This is the bottom level of a kitchen trolley. It holds 10 kg of tins and ties the four uprights together. Measure from the tray's centre and the underside of its floor. Uprights stand at ±275 lengthwise and ±175 across. Each clamps the floor between two 19 mm round faces, with an M8 stud through it. Stiffening plates lie flat under the corners and reach 297 and 197 mm from the centre, with a 32 mm corner radius. They take most of the 11.5 N m that a push on the trolley puts into each upright. Three hooks clip over the edge of one short wall; they need an edge 3.2 mm wide and 4.5 mm deep that they can catch under. Tins mustn't slide off, so allow at least 40 mm of wall. It gets wiped with wet cloths, and hands must not meet a raw edge. We build 30,000 a year and can afford one large press tool for this.

The volume and the single press tool point to one deep-drawn piece, in 1 mm DC01, powder coated. 10 kg spread over the floor bends it to only about 32 MPa, so thicker sheet would just add mass.

The wall is 600 x 400 mm outside and 50 high. Its corner radius is 35 mm: treated as a round cup, the corner needs a blank radius of about 68 mm, a draw ratio near 2, about the limit for one draw. A 20 mm corner would need 2.5.

The floor turns up with a 2 mm inside radius, so its underside is flat out to 297 and 197 mm, just where the stiffening plates end.

The rim turns outward and down into a bead 3.2 mm wide and 4.5 deep. It stiffens the wall, points the cut edge at the floor and gives the hooks their catch. Fingers under the rim can still reach that edge, and square corners would leave it raw, so both are rounded to 0.3 mm, all the way round. This is done after trimming and before the rim is curled, for afterwards the inner corner faces a gap of only 1.2 mm. A flat 0.4 mm wide stays between them for the hooks to catch under. The four 9 mm holes leave 0.5 mm round each stud and are pierced after drawing, so that the draw can't pull them out of place.

The part in CadQuery (millimetres):

```python
"""Tray."""

import cadquery as cq

POST_X, POST_Y = 275, 175  # from the middle to a post's axis
TRAY_L, TRAY_W, TRAY_H, TRAY_R = 600, 400, 50, 35  # outside of the wall
TRAY_T = 1
FLOOR_R = 2  # inside radius at the foot of the wall
BEAD_W, BEAD_H = 3.2, 4.5
EDGE_R = 0.3  # on both corners of the bead's cut edge, which fingers can reach
TRAY_HOLE = 9  # for the leg studs
CORNERS = [(-POST_X, -POST_Y), (POST_X, POST_Y), (-POST_X, POST_Y), (POST_X, -POST_Y)]


def formed_tray():
    """Floor and wall, with a bead that turns outward and down."""
    curl_z = TRAY_H - BEAD_W / 2
    tray = (
        cq.Workplane("XY")
        .rect(TRAY_L, TRAY_W)
        .extrude(curl_z)
        .edges("|Z")
        .fillet(TRAY_R)
        .faces("<Z")
        .edges()
        .fillet(FLOOR_R + TRAY_T)
        .faces(">Z")
        .shell(-TRAY_T)
    )

    # once round the mouth, from the middle of the +X side
    x, y = TRAY_L / 2, TRAY_W / 2
    mouth = (
        cq.Workplane("XY", origin=(0, 0, curl_z))
        .moveTo(x, 0)
        .lineTo(x, y - TRAY_R)
        .tangentArcPoint((-TRAY_R, TRAY_R))
        .lineTo(-x + TRAY_R, y)
        .tangentArcPoint((-TRAY_R, -TRAY_R))
        .lineTo(-x, -y + TRAY_R)
        .tangentArcPoint((TRAY_R, -TRAY_R))
        .lineTo(x - TRAY_R, -y)
        .tangentArcPoint((TRAY_R, TRAY_R))
        .close()
    )

    inner = x - TRAY_T
    middle = inner + BEAD_W / 2
    outer = inner + BEAD_W
    bead = (
        cq.Workplane("XZ")
        .moveTo(inner, curl_z)
        .threePointArc((middle, TRAY_H), (outer, curl_z))
        .lineTo(outer, TRAY_H - BEAD_H + EDGE_R)
        .tangentArcPoint((-EDGE_R, -EDGE_R))
        .lineTo(outer - TRAY_T + EDGE_R, TRAY_H - BEAD_H)
        .tangentArcPoint((-EDGE_R, EDGE_R))
        .lineTo(outer - TRAY_T, curl_z)
        .threePointArc((middle, TRAY_H - TRAY_T), (x, curl_z))
        .close()
        .sweep(mouth)
    )
    return tray.union(bead)


holes = cq.Workplane("XY").pushPoints(CORNERS).circle(TRAY_HOLE / 2).extrude(TRAY_H)

result = formed_tray().cut(holes)
```
